- Moving conductor of a vacuum interrupter, from the contact inside to the terminal outside.
- Datum: back face of the contact, z = 0, tube closed. The contact has a socket 12 mm across and 1.6 mm deep.
- A sheet cover with a 19.1 mm hole is joined vacuum-tight, its upper face at z = 26.5.
- Guide from z = 38.5 to 76.5: 23.1 mm bore with two opposite keys, 3.9 mm wide, their tips 18.8 mm apart. Air must pass under the keys.
- A bellows of 27 mm bore surrounds it from z = 26.9.
- Travel: 3 mm down as contacts wear, and up until it stops against the guide's lower end at 7 mm.
- Terminal face at z = 91.5, taking an M10 stud at 20 N·m, with a grip for an ordinary spanner.
- 630 A; 6.3 kA for 4 s; 400 N along the axis; 200 N sideways at the terminal.
- At most 0.4 kg.
- 30,000 a year.

One rod of chromium copper does all this without a joint in the current path. No wide flange stands out, so it is turned from bar, then tapped and milled.

From the contact upward:
- An 11.9 mm spigot centres the contact.
- A 19 mm shank passes the cover's hole. It is the narrowest section: 630 / 284 = 2.2 A/mm².
- A collar, 24.5 mm across and 5 mm long, seats the cover at 26.5 mm. Its top at 31.5 mm meets the guide after 7 mm.
- A 23 mm journal runs in the guide with 0.05 mm a side.

Two keyways, 4 mm wide and 2.5 mm deep, run 58 mm from the end at full depth, then out on the cutter's 8 mm radius. Their floors clear the keys by 0.4 mm for the air, and still by 0.15 mm at the stop.

The terminal has M10 thread 20 mm deep, with 4 mm of copper between it and the keyways, and 20.8 mm flats for a 21 mm spanner. The stem weighs about 0.28 kg.

The part in FreeCAD (millimetres):

```python
"""Moving stem. One rod from contact to terminal; its collar seats the bellows shield and stops on the guide."""

import FreeCAD as App
import Part
from FreeCAD import Vector
from math import radians, tan

ENVELOPE_H = 104
RING_T = 1
CAP_H = 6.5
CAP_T = 1.2
RETAINER_H = 7
STEM_D, STEM_PROUD, EDGE = 23, 15, 0.5
FLATS, FLATS_L = 20.8, 16  # ISO 272 width 21 (20.67 to 21) for the spanner
KEYWAY_W, KEYWAY_DEPTH, KEYWAY_L, KEYWAY_CUTTER = 4, 2.5, 58, 16  # one on each side, running out on the cutter's circle
PAD_H = 3.5
THREAD_D, PITCH, THREAD_L = 10, 1.5, 20  # ISO metric M10 for a bar end or lug at each terminal, 20 N m with 15 or more engaged
CORE_D, DRILL_L, DRILL_POINT = THREAD_D - PITCH, THREAD_L + 3 * PITCH, 140
DRILL_TIP = CORE_D / 2 / tan(radians(DRILL_POINT / 2))
BRAZE_PLAY = 0.1
COLLAR_D = 24.5
SHANK_D = 19
SOCKET_D, SPIGOT_H = 12, 1.5
CONTACT_H = 5
STROKE = 7
BELLOWS_H = 45
WELL_H = 4
CUFF_STOP = 0.4  # gap between the cover's upper face and the bellows' end, and again at the bellows' other end
GUIDE_H = 38
Z_ENVELOPE = PAD_H + CAP_H + RING_T
Z_CAP_TOP = Z_ENVELOPE + ENVELOPE_H + RING_T + CAP_H
Z_CEILING = Z_CAP_TOP - CAP_T
Z_GUIDE = Z_CAP_TOP + RETAINER_H
Z_TOP = Z_GUIDE + STEM_PROUD
Z_BELLOWS = Z_CEILING + WELL_H - CUFF_STOP - BELLOWS_H
Z_COLLAR = Z_BELLOWS - CUFF_STOP
Z_CONTACT = 48
Z_STEM = Z_CONTACT + CONTACT_H
MOVING_H = Z_TOP - Z_STEM
SHANK_H, JOURNAL_H = Z_COLLAR - Z_STEM, STEM_PROUD + GUIDE_H + STROKE

# Rod with its threaded bore, as a half section (r, z) turned about Z
spigot_r = (SOCKET_D - BRAZE_PLAY) / 2
collar_top = MOVING_H - JOURNAL_H
floor = MOVING_H - DRILL_L
corners = [
    (0, -SPIGOT_H),
    (spigot_r - EDGE, -SPIGOT_H),
    (spigot_r, -SPIGOT_H + EDGE),
    (spigot_r, 0),
    (SHANK_D / 2, 0),
    (SHANK_D / 2, SHANK_H),
    (COLLAR_D / 2, SHANK_H),
    (COLLAR_D / 2, collar_top),
    (STEM_D / 2, collar_top),
    (STEM_D / 2, MOVING_H - EDGE),
    (STEM_D / 2 - EDGE, MOVING_H),
    (THREAD_D / 2 + EDGE, MOVING_H),
    (THREAD_D / 2, MOVING_H - EDGE),
    (THREAD_D / 2, MOVING_H - THREAD_L),
    (CORE_D / 2, MOVING_H - THREAD_L),
    (CORE_D / 2, floor),
    (0, floor - DRILL_TIP),
]
points = [Vector(r, 0, z) for r, z in corners]
section = Part.Face(Part.makePolygon(points + points[:1]))
part = section.revolve(Vector(0, 0, 0), Vector(0, 0, 1), 360)

# Spanner flats
for y in (FLATS / 2, -FLATS / 2 - STEM_D):
    part = part.cut(Part.makeBox(STEM_D, STEM_D, FLATS_L, Vector(-STEM_D / 2, y, MOVING_H - FLATS_L)))

# Keyways
x_in = STEM_D / 2 - KEYWAY_DEPTH
x_out = x_in + KEYWAY_CUTTER
z_end = MOVING_H - KEYWAY_L
y = -KEYWAY_W / 2
a, b = Vector(x_in, y, MOVING_H), Vector(x_in, y, z_end)
c, d = Vector(x_out, y, z_end), Vector(x_out, y, MOVING_H)
runout = Vector((x_in + x_out) / 2, y, z_end - KEYWAY_CUTTER / 2)
outline = Part.Wire([
    Part.LineSegment(a, b).toShape(),
    Part.Arc(b, runout, c).toShape(),
    Part.LineSegment(c, d).toShape(),
    Part.LineSegment(d, a).toShape(),
])
keyway = Part.Face(outline).extrude(Vector(0, KEYWAY_W, 0))
part = part.cut(keyway)
part = part.cut(keyway.mirror(Vector(0, 0, 0), Vector(1, 0, 0)))

result = part.removeSplitter()
Part.show(result)
```
